A small servo motor hangs inside a robot's wrist and drives a belt outside it. This part fixes the motor to the wrist's side wall and lets the fitter tension the belt.

From the motor's shaft axis, x along the belt:

- Motor: 40 square, 30 mm spigot 2.5 high, four 4.5 mm holes on a 46 circle in a 5 mm flange. It goes in from outside, already joined to this part.
- Wall: aluminium, with a 50 mm wide window and M4 threads, 8 deep, at (±13, ±32).
- The motor must shift by at least 1 mm each way along x.
- The pulley's hub starts 9 above the wall.
- A cover leaves room to y = ±38.
- Belt pull up to 200 N.

Each robot has two, which makes 600 a year. The space is closed and dry.

The motor's screws come from inside, through its flange, so they need threads in this part. In 5 mm of S235 an M4 has seven turns, and an M4 × 10 through the 5 mm flange ends flush. Aluminium of that thickness would give weaker threads. The plate also stays 4 mm below the pulley's hub.

The laser cuts the outline, a 30.3 mm hole for the spigot and four slots. Two of the motor's four holes are used, on a diagonal.

The slots are 4.5 wide with 2 mm between their end centres, so the plate shifts by 1 mm each way, or 1.25 with the screws' play. Four M4 at about 3.5 kN each and a friction of 0.12 hold 1.7 kN, well over the 200 N pull.

The plate is 74 tall, inside the cover's limit, and narrows from 44 to 37 toward its ends. Zinc protects it.

The part in build123d (millimetres):

```python
"""Motor plate."""

import math
from typing import NamedTuple
from build123d import *

PITCH = {3: 0.5, 4: 0.7, 5: 0.8, 6: 1, 8: 1.25, 10: 1.5, 12: 1.75, 25: 1.5}  # ISO metric coarse, but M25 is fine
TAP_DRILL = {3: 2.5, 4: 3.3, 5: 4.2, 6: 5, 8: 6.8, 10: 8.5, 12: 10.2, 25: 23.5}
CLEAR = {3: 3.4, 4: 4.5, 5: 5.5, 6: 6.6, 8: 9, 10: 11, 16: 18}
CHIP_ROOM, DRILL_POINT, JIG_POINT = 2, 140, 118  # pitches drilled past a blind thread; angle of the drill on the mill and in a jig


class Holes(NamedTuple):
    """Equal holes in a face whose z axis points out of the metal."""
    face: Plane
    points: list
    size: float
    depth: float
    kind: str = "tapped"  # or "tapped through", "drilled" (through), "blind", "reamed", "reamed through"
    sink: tuple = ()  # counterbore: diameter, depth
    fine: float = 0  # the pitch of a fine thread
    jig: bool = False  # drilled in a jig, and reamed to its floor

    @property
    def pitch(self):
        return self.fine or PITCH[self.size]

    @property
    def core(self):
        """The drill that goes first."""
        if self.kind.startswith("tapped"):
            return self.size - self.fine if self.fine else TAP_DRILL[self.size]
        return round(self.size - 0.2 * self.kind.startswith("reamed"), 1)

    def at(self, lift=0):
        return [self.face.location * Pos(u, v, lift) for u, v in self.points]


class Servo(NamedTuple):
    """A flanged servo motor; lengths count back from its mounting face."""
    side: float
    flange_t: float
    stator: float
    brake: float
    length: float
    cap: float
    spigot: float
    pcd: float
    screw: int
    shaft: float
    shaft_l: float
    spigot_h: float


def polar(radius, angle):
    return radius * math.cos(math.radians(angle)), radius * math.sin(math.radians(angle))


def ring(pcd, count, start=0, centre=(0, 0)):
    return [(centre[0] + u, centre[1] + v) for u, v in (polar(pcd / 2, start + 360 * k / count) for k in range(count))]


def corners(u, v, centre=(0, 0)):
    return [(centre[0] + a * u, centre[1] + b * v) for a, b in ((1, 1), (-1, 1), (-1, -1), (1, -1))]


def down(z):
    """A face at height z that looks down, with x kept and y reversed."""
    return Plane((0, 0, z), x_dir=(1, 0, 0), z_dir=(0, 0, -1))


WRIST_MOTOR = Servo(40, 5, 52, 76, 95, 38, 30, 46, 4, 8, 23, 2.5)
PLATE_T, PLATE_SLOTS, PLATE_TRAVEL, PLATE_CORNER = 5, corners(13, 32), 2, [(22, 22), (18.5, 37)]
WRIST_MOTOR_SCREWS = Holes(down(0), ring(WRIST_MOTOR.pcd, 2, 45), 4, PLATE_T, "tapped through")
SOLID, CUT = Mode.ADD, Mode.SUBTRACT


def outline(points):
    """A closed outline; a third number rounds that corner."""
    with BuildSketch() as sketch:
        with BuildLine():
            Polyline(*[p[:2] for p in points], close=True)
        make_face()
        for x, y, radius in (p for p in points if len(p) == 3):
            fillet(sketch.vertices().sort_by_distance((x, y, 0))[0], radius)
    face = sketch.face()
    return face if face.normal_at().Z > 0 else -face


def turn(profile, plane=Plane.XY, mode=SOLID):
    """Revolves an outline of (radius, height) about the plane's z axis."""
    revolve(Plane(plane.origin, x_dir=plane.x_dir, z_dir=-plane.y_dir) * outline(profile), Axis(plane.origin, plane.z_dir), mode=mode)


def drilled_depth(holes):
    return holes.depth + (CHIP_ROOM * holes.pitch if holes.kind == "tapped" else holes.kind == "reamed" and not holes.jig)


def drill(*groups):
    """Cuts groups of holes; threads are plain, at their major diameter."""
    for holes in groups:
        r, end, core, floor = holes.size / 2, holes.depth, holes.core / 2, drilled_depth(holes)
        point = (0, -floor - core / math.tan(math.radians((JIG_POINT if holes.jig else DRILL_POINT) / 2)))
        mouth = [(holes.sink[0] / 2, 1), (holes.sink[0] / 2, -holes.sink[1]), (r, -holes.sink[1])] if holes.sink else [(r, 1)]
        if holes.kind in ("tapped", "reamed"):
            tip = [(r, -end), (core, -end), *[(core, -floor)] * (floor > end), point]
        elif holes.kind == "blind":
            tip = [(r, -end), point]
        else:
            tip = [(r, -end - 1), (0, -end - 1)]
        with BuildPart(mode=Mode.PRIVATE) as tool:
            turn([(0, 1), *mouth, *tip])
        add([tool.part.moved(place) for place in holes.at()], mode=CUT)


def motor_plate_blank():
    with BuildSketch() as blank:
        add(outline([(x * u, y * v, 2) for x, y, run in ((1, 1, 1), (-1, 1, -1), (-1, -1, 1), (1, -1, -1)) for u, v in PLATE_CORNER[::run]]))
        Circle(WRIST_MOTOR.spigot / 2 + 0.15, mode=CUT)
        with Locations(*PLATE_SLOTS):  # for tensioning the belt
            SlotCenterToCenter(PLATE_TRAVEL, CLEAR[4], mode=CUT)
    return blank.face()


with BuildPart() as plate:
    extrude(motor_plate_blank(), PLATE_T)
    drill(WRIST_MOTOR_SCREWS)

result = plate.part
```
